Inside a ring-shaped transformer, insulation must separate the mains-side primary winding from the battery-side secondary that is wound over it, and withstand a 4 kV test. The primary is a ring 111 mm outside, 57 mm in the bore and 49 mm high, with edges rounded to 6 mm; its two leads, 4.5 mm thick, leave at mid-height 24° to either side of one radius, pass out between the secondary's turns and bend down 68 mm from the axis to a circuit board about 30 mm below mid-height. At most 1 mm may be added to each face of the ring, both windings warm up in use, and 480 transformers are built a year.

People handle the batteries, so no path may stay open between the two windings, either round the ring or along the primary's leads.

- **Tape:** polyester tape is wound over the primary on a toroid winder. It follows the rounded ring and closes it everywhere but at the two leads; a moulded shell would have a joint all round besides.
- **Thickness, 0.5 mm:** the tape is half lapped in three layers, so at least six thicknesses lie at every point and a pinhole in one is covered by the others. The test puts 4 kV / 0.5 mm = 8 kV/mm across it, a small part of what polyester film bears. The 0.5 mm holds on the ring's outside. In the bore the laps crowd to 6 × 111 / 57 = 11.7 thicknesses, about 0.97 mm, where the program draws 0.5 mm; that only just keeps within the 1 mm allowed. More tape would narrow the bore and hold in the primary's heat.
- **Leads:** each runs in a silicone rubber sleeve, also 0.5 mm thick and 5.5 mm across in all, out from the ring, round the bend and down to the board. The leads cross the secondary there, and bare or merely enamelled wire would bypass the barrier.
- **Seam at the leads:** if the sleeve started at the ring's tape and none of it lay underneath, the seam round each lead would be a path 0.5 mm long, and so little air breaks down below 3 kV, so the 4 kV test would fail. To cover the lead from further back would not do, as the primary's turns beside it would still lie right under the seam. So each sleeve is moulded in one with a flange, both 0.5 mm thick. The flange lies on the primary and reaches 10 mm out from the sleeve all round, and the ring's tape is wound over it, so the path grows from 0.5 mm to at least 10 mm. Flange and tape together add 0.5 + 0.5 = 1 mm to the ring's outside, just what is allowed, and silicone rubber bears about 20 kV/mm against the test's 8 kV/mm. The secondary's designer is asked to lift its turns by 0.5 mm over each flange, on a round 5.5 + 2 × 10 + 2 × 0.5 = 26.5 mm across, which takes in the tape at the flange's edge.

CAD program (build123d, mm):

```python
"""Transformer barrier. Reinforced insulation between mains and batteries: tape all over the primary, and a flanged rubber sleeve on each of its ends, down to the board."""

from math import cos, radians, sin
from build123d import *


class Core:
    def __init__(self, outside, inside, high):
        self.outside, self.inside, self.high = outside, inside, high


BOARD_T = 2
TRANSFORMER = Core(102, 66, 40)
CORE_EDGE = 1.5
WINDING = 4.5
LEAD_ANGLE = 24
BARRIER, LEAD_REACH, LEAD_BEND = 0.5, 14, 6  # tape between the transformer's windings; the primary's sleeved ends stand so much further out
LEAD_D = {1: 4.5, 2: 5.5}
LEAD_OFF = 0.8
LEAD_OUT = BOARD_T + 1.5
FLANGE = 10  # how far a sleeve's flange reaches out under the ring's tape
CUT, KEEP = Mode.SUBTRACT, Mode.INTERSECT
CENTRE = [(0, 0)]


def polar(r, angle, at=(0, 0)):
    return at[0] + r * cos(radians(angle)), at[1] + r * sin(radians(angle))


def repeated(sketch, points):
    return Sketch([sketch.face().moved(Pos(*p)) for p in points])


def discs(d, points=CENTRE):
    with BuildSketch() as sketch:
        Circle(d / 2)
    return repeated(sketch.sketch, points)


def build(layers):
    """How thick so many layers lie on a core, with the barrier between them."""
    return layers * WINDING + (layers - 1) * BARRIER


def coil_leads(core, layer=1, at=(0, 0)):
    """The first layer ends toward -x, the second toward +x."""
    reach = core.outside / 2 + build(layer) - WINDING + LEAD_OFF + LEAD_D[layer] / 2 + LEAD_REACH * (core == TRANSFORMER and layer == 1)
    return sorted((polar(reach, 180 * layer + end * LEAD_ANGLE, at) for end in (-1, 1)), key=lambda p: p[1])


def core_section(core, more=0):
    """The die chamfers the core's edges; what is wound over them is round."""
    with BuildSketch() as section:
        with Locations(((core.outside + core.inside) / 4, 0)):
            Rectangle((core.outside - core.inside) / 2 + 2 * more, core.high + 2 * more)
        fillet(section.vertices(), CORE_EDGE + more) if more else chamfer(section.vertices(), CORE_EDGE)
    return section.sketch


def primary_ends(d, below=0, mode=Mode.ADD):
    """They leave between the secondary's turns, and their pads lie 7.5 mm clear of it."""
    core = TRANSFORMER
    for x, y in coil_leads(core):
        out = Vector(x, y).normalized()
        start = out * (core.outside + WINDING) / 2
        with BuildLine(mode=Mode.PRIVATE) as path:
            FilletPolyline(start, (x, y, 0), (x, y, -core.high / 2 - build(2) - below), radius=LEAD_BEND)
        sweep(Plane(start, z_dir=out) * discs(d), path.wire(), mode=mode)


def lead_flanges():
    """The flange of each lead's sleeve, and the ring's tape that is lifted over it."""
    core = TRANSFORMER
    for x, y in coil_leads(core):
        out = Vector(x, y).normalized()
        extrude(Plane(out * core.outside / 2, z_dir=out) * discs(LEAD_D[1] + 2 * (FLANGE + 2 * BARRIER)), amount=2 * WINDING)
    extrude(Pos(Z=-core.high) * discs(core.outside + 2 * (WINDING + 2 * BARRIER)), amount=2 * core.high, mode=KEEP)  # they follow the ring's curve


with BuildPart() as tape:
    revolve(Plane.YZ * core_section(TRANSFORMER, WINDING + BARRIER), Axis.Z)
    lead_flanges()
    primary_ends(LEAD_D[1] + 2 * BARRIER)
    revolve(Plane.YZ * core_section(TRANSFORMER, WINDING), Axis.Z, mode=CUT)
    primary_ends(LEAD_D[1], LEAD_OUT, CUT)

result = tape.part
```
